Each arm of a toy gripper has an outer link made of two plates, one above and one below the 6 mm thick pieces that it joins. We need the lower plate.

Take the middle plane of those pieces as z = 0. From the upper plate hang two pivot posts, 40 mm apart. They are 4.6 mm thick near their tips, end at z -4.0, and are bored for 2.2 mm tapping screws from below. Your plate must hold the posts' ends in line, keep the joint from coming apart, and let the link swing by 46 degrees without rubbing.

A neighbouring link, 8.4 mm wide, swings alongside; its centre line comes within 9.8 mm of the root post. The upper plate shows four round studs of 7.4 mm, at 0, 12, 28 and 40 mm, and the pair should match from the side. The link pulls with about 25 N, shared by both plates. Indoor toy, 200,000 a year.

Half of 25 N on a section of 8.4 x 2.8 mm is about 0.5 MPa, so strength does not size this plate; the screws and posts do. It is moulded in ABS.

The inner face lies at z -3.2, which leaves 0.2 mm to the joined pieces. Two sockets, 4.75 mm wide and 0.8 mm deep, take the posts' ends. The screws pull the socket floors against the post tips, so the joint is tight while the pivots stay free.

Each screw head sinks into a counterbore, with 1.4 mm of plastic between head and post. The studs at the ends give the depth for it: they match the upper plate and hide the heads.

The two middle studs are cored from the inner face, because solid ones would sink. The ends are 10 mm across, which leaves about 0.6 mm to the neighbouring link at its closest, and the plate between them is 8.4 mm wide.

The part in build123d (millimetres):

```python
"""Outer lower link."""

from math import acos, radians, sin, tan
from build123d import *

DRAFT = 1
LEAST_DRAFT = 0.6
SMALL = dict(d=2.2, pilot=1.7, clear=2.5, boss=4.8, well=4.8)  # tapping screws that join the link's two plates
LINK_L, LINK_W, LINK_END, STUD_D, STUD_H, STUD_XS = 40, 8.4, 10, 7.4, 2.3, (0, 12, 28, 40)
LINK_GAP = 3.2
LOWER_T = 2.8
PIVOT_D = 4.6
LINK_SEAT = 5.4
LINK_LUG, LUG_SEAT, LUG_FACE, SPIGOT = (20, -5), 2.6, -0.3, 0.8
CUT = Mode.SUBTRACT
SIDE_VIEW = Plane.XZ  # sketch x, z; depth is -y


def slope(angle):
    return tan(radians(angle))


def rect(x0, x1, y0, y1, r=0):
    return [(x0, y0, r), (x1, y0, r), (x1, y1, r), (x0, y1, r)]


def outline(corners, inset=0, least=0.2):
    """The sketch of a polygon (x, y, corner radius), drawn in by inset."""
    points = [Vector(x, y) for x, y, _ in corners]
    hand = sum(a.cross(b).Z for a, b in zip(points, points[1:] + points[:1]))
    bends = []
    for k, here in enumerate(points):
        back, on = (points[k - 1] - here).normalized(), (points[(k + 1) % len(points)] - here).normalized()
        half, inward = acos(back.dot(on)) / 2, (back + on).normalized()
        moved = inset if on.cross(back).Z * hand > 0 else -inset
        tip, r = here + inward * (moved / sin(half)), corners[k][2] and max(corners[k][2] - moved, least)
        bends.append((tip + back * (r / tan(half)), tip + inward * (r / sin(half) - r), tip + on * (r / tan(half)), r))
    edges = []
    for (start, middle, end, r), following in zip(bends, bends[1:] + bends[:1]):
        if r:
            edges.append(Edge.make_three_point_arc(start, middle, end))
        if (following[0] - end).length > 1e-5:
            edges.append(Edge.make_line(end, following[0]))
    return Face(Wire(edges))


def pad(corners, z0, z1, draft=DRAFT, inset=0, on=Plane.XY, mode=Mode.ADD):
    """Extrudes an outline from z0 to z1. It narrows on its way by the draft; a negative draft widens it."""
    start = on.offset(z0) * outline(corners, inset)
    if not draft:
        return extrude(start, z1 - z0, dir=on.z_dir, mode=mode)
    return loft([start, on.offset(z1) * outline(corners, inset + abs(z1 - z0) * slope(draft))], ruled=True, mode=mode)


def turned(steps, at=((0, 0),), on=Plane.XY, mode=Mode.ADD):
    """Revolves a profile of (diameter, z), once at each place."""
    section = Face(Wire.make_polygon([(0, 0, steps[0][1]), *((d / 2, 0, z) for d, z in steps), (0, 0, steps[-1][1])]))
    solid = Solid.revolve(section, 360, Axis.Z)
    add([on.location * Pos(x, y) * solid for x, y in at], mode=mode)


def boss(at, d, z0, z1, draft=LEAST_DRAFT, on=Plane.XY, mode=Mode.ADD, root=0):
    """Bosses that are d across at their free end z1, and thicker at z0, where a root radius may join them to the floor."""
    foot, under = d + 2 * abs(z1 - z0) * slope(draft), z0 - (0.1 if z1 > z0 else -0.1)
    if not root:
        return turned([(foot, z0), (d, z1)], at, on, mode)
    section = outline([(0, under, 0), (foot / 2 + 1.5 * root, under, 0), (foot / 2 + 1.5 * root, z0, 0), (foot / 2, z0, root), (d / 2, z1, 0), (0, z1, 0)])
    add([on.location * Pos(x, y) * Solid.revolve(SIDE_VIEW * section, 360, Axis.Z) for x, y in at], mode=mode)


def hole(at, d, z0, z1, on=Plane.XY):
    turned([(d, z0), (d, z1)], at, on, CUT)


def well(at, screw, mouth, bearing_z, through, on=Plane.XY):
    """A drafted counterbore for a screw's head, and its clearance hole."""
    boss(at, screw["well"], mouth, bearing_z, on=on, mode=CUT)
    hole(at, screw["clear"], bearing_z, through, on)


PIVOTS = [(0, 0), (LINK_L, 0)]


def link_plate(face, thick):
    """A studded plate along x that grows from its inner face; z = 0 is the arms' middle plane."""
    way = 1 if face > 0 else -1
    top = face + way * thick
    pad(rect(0, LINK_L, -LINK_W / 2, LINK_W / 2), face, top)
    turned([(LINK_END, face), (LINK_END - 0.2, top - way * 0.4), (LINK_END - 1, top)], PIVOTS)
    turned([(STUD_D, top), (STUD_D - 0.1, top + way * (STUD_H - 0.5)), (STUD_D - 1.1, top + way * STUD_H)], [(x, 0) for x in STUD_XS])
    boss([(x, 0) for x in STUD_XS[1:-1]], 4.2, face, top + way * 0.6, DRAFT, mode=CUT)


lug = False

bottom = -LINK_GAP - LOWER_T - STUD_H
with BuildPart() as link:
    link_plate(-LINK_GAP, LOWER_T)
    hole(PIVOTS, PIVOT_D + 0.15, -LINK_GAP, -LINK_GAP - SPIGOT)
    well(PIVOTS, SMALL, bottom, -LINK_SEAT, -LINK_GAP)
    if lug:
        turned([(7.4, bottom), (8, bottom + 0.4), (8.2, -LINK_GAP), (8, LUG_FACE)], [LINK_LUG])
        hole([LINK_LUG], PIVOT_D + 0.15, LUG_FACE, LUG_FACE - SPIGOT)
        well([LINK_LUG], SMALL, bottom, -LUG_SEAT, 0)

result = link.part
```
